- Front half of the upper shell of a cargo drone. It keeps sun and dust off the electronics and carries only air loads and handling.
- Datum: middle of the aircraft, x forward, z = 0 on the upper deck.
- Two posts with M4 threads at x = 627, y = ±159, tops at z = 22.
- The tail half meets it at x = 0.
- A hatch covers the middle. Its edge runs along both sides at z = 28.5 to x = 276, rises to z = 64.5 at x = 366, then crosses over the top. Gap 2 mm.
- On the right side (y < 0) a hinge leaf needs two M3 holes, 26 mm apart about x = 180, 13 mm below the hatch's edge on a wall leaning 25°.
- The belly's rim, z = -1.5, is 538 mm wide at x = 380 and ends at x = 711. Lap it from outside.
- A 50 mm arm tube leaves each side near x = 622, top at z = -10.5.
- Equipment reaches z = 70 at x = 378.
- Ten a year, no hard moulds.

For ten a year a forming plug is the only tool I can justify, so this is 2 mm ASA, vacuum-formed and trimmed on the router. ASA stands sunlight without paint. The lower lip has 3° of draft so the sheet comes off the plug.

The roof is at z = 74.5 over the tall equipment and slopes down to the nose. A screw head would sit crooked on that slope, so the sheet dips in two cones to flat 14 mm seats on the posts.

The lip laps the belly's rim by 6 mm at the back and by 30 mm at x = 515 to 535. Over the arms it rises to z = 2.5, and where it crosses the tube it is about 12 mm clear. The hatch opening is trimmed 1 mm back from the nominal seam, and the hatch gives the other millimetre. Beside the hatch only strips about 35 mm high remain. They are limp by themselves and need backing from inside.

The part in CadQuery (millimetres):

```python
"""Nose canopy. Here z counts from the ground: the top of the upper deck, z = 0 in the brief, is at DECK_TOP = 1147.5."""

import math
import cadquery as cq

CLEAR = {3: 3.4, 4: 4.5, 5: 5.5, 6: 6.6, 8: 9}
ARM_Z = 1112
LEG_Y = 315
DECK, DECK_GAP = 1.5, 68
UPPER_Z = ARM_Z + DECK_GAP / 2
DECK_TOP = UPPER_Z + DECK
SKIN, SEAM, BELLY_HALF = 2, 0.1, 606
TOP_Z, SIDE_LEAN, LIP_DRAFT = 1222, 25, 3
TOP_ROUND = 40
SHOULDER_ROUND = 12
CORNER_ROUND = 14
CANOPY_ROWS = [(380, 215, TOP_Z, 241, 1214), (520, 208, 1202, 243, 1191), (596, 202, 1186, 262, 1169), (730, 194, 1147, 272, 1143)]
LIP_FOOT, LIP_PLAN = 1090, [(380, 275), (690, 279), (718, 202)]
LIP_LINE = [(360, 1140), (515, 1116), (535, 1116), (590, 1150), (612, 1150), (690, 1142), (730, 1142)]
DIMPLE_AT, DIMPLE_D, CANOPY_POST = (627, 159), 14, 22
HATCH_Z = 1176
HATCH_SILL = 276
HATCH_HALF = 366
HATCH_KNEE = 1212
HATCH_GAP = 2
HINGE_X = 180
HINGE_SCREWS = 13
HINGE_Y = CANOPY_ROWS[0][3] + (CANOPY_ROWS[0][4] - HATCH_Z) * math.tan(math.radians(SIDE_LEAN))


def corners(*points):
    """Each point in all four quadrants."""
    return [(a * x, b * y) for x, y in points for a in (-1, 1) for b in (-1, 1)]


def round_about(quarter):
    """A closed outline, symmetric about both axes, from its corners in the first quadrant."""
    half = [(x, -y) for x, y in quarter] + quarter[::-1]
    return half + [(-x, -y) for x, y in half]


def side_frame(x):
    """On the shell's -Y side, at the hatch's seam: y runs down the slope, z outward."""
    lean = math.radians(SIDE_LEAN)
    return cq.Plane((x, -HINGE_Y, HATCH_Z), (-1, 0, 0), (0, -math.cos(lean), math.sin(lean)))


def canopy_section(x, row, inset):
    """The canopy across one row, in y and z, down past its lip."""
    _, top_y, top_z, shoulder_y, shoulder_z = row
    foot = LIP_FOOT - 10
    foot_y = shoulder_y + (shoulder_z - foot) * math.tan(math.radians(SIDE_LEAN))
    far = [(foot_y, foot), (shoulder_y, shoulder_z), (top_y, top_z)]
    outline = far + [(-y, z) for y, z in far[::-1]]
    section = cq.Wire.makePolygon([cq.Vector(x, y, z) for y, z in outline], close=True)
    section = section.fillet2D(SHOULDER_ROUND, [v for v in section.Vertices() if foot + 1 < v.Z < top_z - 1])
    section = section.fillet2D(TOP_ROUND, [v for v in section.Vertices() if v.Z > top_z - 0.01])
    if inset:
        section = section.offset2D(-inset, "intersection")[0]
    return section


def lip_ring(inset, z):
    """The canopy's plan at a level, with its corners at the arms rounded."""
    ring = cq.Wire.makePolygon([cq.Vector(x, y, z) for x, y in round_about(LIP_PLAN)], close=True)
    if inset:
        ring = ring.offset2D(-inset, "intersection")[0]
    return ring.fillet2D(CORNER_ROUND - inset, [v for v in ring.Vertices() if abs(v.X) > BELLY_HALF])


def canopy_body(inset):
    """All that lies under the canopy's outer face, or under a face so far inside it."""
    height = TOP_Z + 10 - LIP_FOOT
    stations = [(-row[0], row) for row in CANOPY_ROWS[::-1]] + [(row[0], row) for row in CANOPY_ROWS]
    body = cq.Solid.makeLoft([canopy_section(x, row, inset) for x, row in stations], True)
    lip = cq.Solid.makeLoft(
        [lip_ring(inset + up * math.tan(math.radians(LIP_DRAFT)), LIP_FOOT + up) for up in (0, height)], True
    )
    result = cq.Workplane(obj=body).intersect(cq.Workplane(obj=lip))
    radius = DIMPLE_D / 2 + 0.4 * inset
    for x, y in corners(DIMPLE_AT):
        dimple = cq.Solid.makeCone(
            radius, radius + 18, 18, cq.Vector(x, y, DECK_TOP + CANOPY_POST + SKIN - inset), cq.Vector(0, 0, 1)
        )
        result = result.cut(cq.Workplane(obj=dimple))
    return result


def top_skin():
    return canopy_body(0).cut(canopy_body(SKIN))


def hatch_line(gap):
    """The seam round the hatch, seen from the side, from the sill up."""
    return [(HATCH_SILL, HATCH_Z + gap / 2), (HATCH_HALF - gap / 2, HATCH_KNEE + gap / 2), (HATCH_HALF - gap / 2, TOP_Z + 5)]


def hatch_room(gap):
    line = hatch_line(gap)
    return (
        cq.Workplane("XZ")
        .polyline(line + [(-x, z) for x, z in line[::-1]])
        .close()
        .extrude(LEG_Y, both=True)
    )


front = cq.Workplane("YZ", origin=(SEAM, 0, 0)).rect(2 * LEG_Y, 4 * TOP_Z).extrude(LIP_LINE[-1][0])
below_lip = (
    cq.Workplane("XZ")
    .polyline([(0, LIP_LINE[0][1]), (0, LIP_FOOT - 1), (LIP_LINE[-1][0], LIP_FOOT - 1)] + LIP_LINE[::-1])
    .close()
    .extrude(LEG_Y, both=True)
)
dimple_holes = (
    cq.Workplane("XY")
    .pushPoints([DIMPLE_AT, (DIMPLE_AT[0], -DIMPLE_AT[1])])
    .circle(CLEAR[4] / 2)
    .extrude(2 * TOP_Z)
)
hinge_holes = (
    cq.Workplane(side_frame(HINGE_X))
    .pushPoints([(s * HINGE_SCREWS, HINGE_SCREWS) for s in (-1, 1)])
    .circle(CLEAR[3] / 2)
    .extrude(2 * SKIN, both=True)
)

canopy = (
    top_skin()
    .intersect(front)
    .cut(below_lip)
    .cut(hatch_room(-HATCH_GAP))
    .cut(dimple_holes)
    .cut(hinge_holes)
)

result = canopy
```
